A benchtop instrument needs a front wall that leaves its sample bay open and holds up the front of an inner deck. Take x from the centreline (rightward seen from behind), y forward from the back, z up from the bench.

- Case: side walls' inner faces x ±178, floor top z 17, lower corner 23 inside radius.
- Bay: x below 12, z below 186 stays open, but for its upper corner at x 12, which is rounded to a 22 radius. Its side wall ends in a flange with its front face at y 411.5, x 16–32.
- A separate 2 mm cover lies in front, from y 413.5, and hides this wall's edges up to z 218.
- Lid's lower edge: z 223.
- Deck: 2 mm thick, underside z 188, front edge y 391. Two M4 screws come down through it at (−72,386) and (−147,386), bringing half the optics' 2.6 kg, 13 N.
- Lid switch: x −35 to 15, y 383–401, up to z 222.
- Power button: 12 mm neck at x 94, z 38, pressed with 3 N. Lamp: 3 mm, at x 94, z 55.

Yearly need: 400.

Over the bay this wall is only a strip 36 mm high, and the deck's front edge hangs on it. The strip is therefore folded back at top and bottom into a channel. The lower fold is a shelf at z 186–188 that reaches 14 mm under the deck. Two pressed-in nuts in it take the optics' screws, so one tool from above is enough. The upper fold ends at y 401.5, half a millimetre short of the lid switch.

Three more flanges, two at the sides and one on the floor, give faces for spot welds to the case. The flat face stops 4 mm inside the case walls, which leaves room for these bends. The gaps between them are hidden by the cover up to z 218. Above that, a notch 6 mm wide and 4 mm high stays open at each end of the upper fold.

The sheet is 2 mm aluminium 5052-H32, laser-cut, bent to an inside radius of one thickness, and powder-coated after welding. Button and lamp pass through holes of 12.3 and 3.3 mm.

CAD program (CadQuery, mm):

```python
"""Front panel."""

import cadquery as cq

T = 2  # sheet; bends have an inside radius of one thickness
BEND = 2 * T
HALF, CORNER, UNDER = 180, 25, 15  # shell: half width, lower corners, underside
FLOOR = UNDER + T
FRONT = 415.5
FACE = FRONT - T
BROW = 222
BAY_X = 12
BAY_Z = 186
BAY_R = 22
BUTTON, LAMP = (94, 38), (94, 55)
CLINCH = {4: (5.4, 7.9), 5: (6.4, 8.7)}  # shank, body
DECK_END = 391
CELL_X = -87
CELL_Y = 314
PLATE_SCREWS = [(29, -202), (-67, -202), (15, 72), (-60, 72)]


def strip(plane, offset, points, width, t=T):
    """Bent sheet, by the corners of its middle line."""
    start, corner, end = [cq.Vector(*p) for p in points]
    first, second = start - corner, end - corner
    u, v = first.normalized(), second.normalized()

    def at(a, b):
        """Point at a along the first leg and b along the second."""
        p = corner + u * a + v * b
        return p.x, p.y

    h, r = t / 2, 1.5 * t
    return (
        cq.Workplane(plane)
        .workplane(offset=offset)
        .moveTo(*at(first.Length, -h))
        .lineTo(*at(r, -h))
        .tangentArcPoint(at(-h, r), relative=False)
        .lineTo(*at(-h, second.Length))
        .lineTo(*at(h, second.Length))
        .lineTo(*at(h, r))
        .tangentArcPoint(at(r, h), relative=False)
        .lineTo(*at(first.Length, h))
        .close()
        .extrude(width)
    )


BENCH_NUTS = [(CELL_X + x, CELL_Y + y) for x, y in PLATE_SCREWS]

y, half, side = FACE - T / 2, HALF - T - BEND, HALF - 1.5 * T
low, high, lintel = FLOOR + BEND, BROW - BEND, BAY_Z + BEND

panel = (
    cq.Workplane("XZ", origin=(0, FACE, 0))
    .polyline([(BAY_X, low), (half, low), (half, high), (-half, high), (-half, lintel), (BAY_X, lintel)])
    .close()
    .pushPoints([BUTTON])
    .circle(12.3 / 2)
    .pushPoints([LAMP])
    .circle(3.3 / 2)
    .extrude(T)
)
panel = panel.edges(cq.selectors.NearestToPointSelector((half, y, low))).fillet(half - HALF + CORNER)
panel = panel.edges(cq.selectors.NearestToPointSelector((BAY_X, y, lintel))).fillet(BAY_R)

panel = (
    panel
    .union(strip("YZ", T - half, [(y, 210), (y, BROW - T / 2), (FACE - 12, BROW - T / 2)], 2 * (half - T)))
    .union(strip("YZ", T - half, [(y, 200), (y, BAY_Z + T / 2), (DECK_END - 14, BAY_Z + T / 2)], 156))
    .union(strip("YZ", 45, [(y, 28), (y, FLOOR + T / 2), (FACE - 20, FLOOR + T / 2)], 108))
    .union(strip("XY", 44, [(160, y), (side, y), (side, FACE - 20)], 160))
    .union(strip("XY", 194, [(-160, y), (-side, y), (-side, FACE - 20)], 20))
    .cut(
        cq.Workplane("XY", origin=(0, 0, BAY_Z + T))
        .pushPoints(BENCH_NUTS[2:])
        .circle(CLINCH[4][0] / 2)
        .extrude(-T)
    )
)

result = panel
```
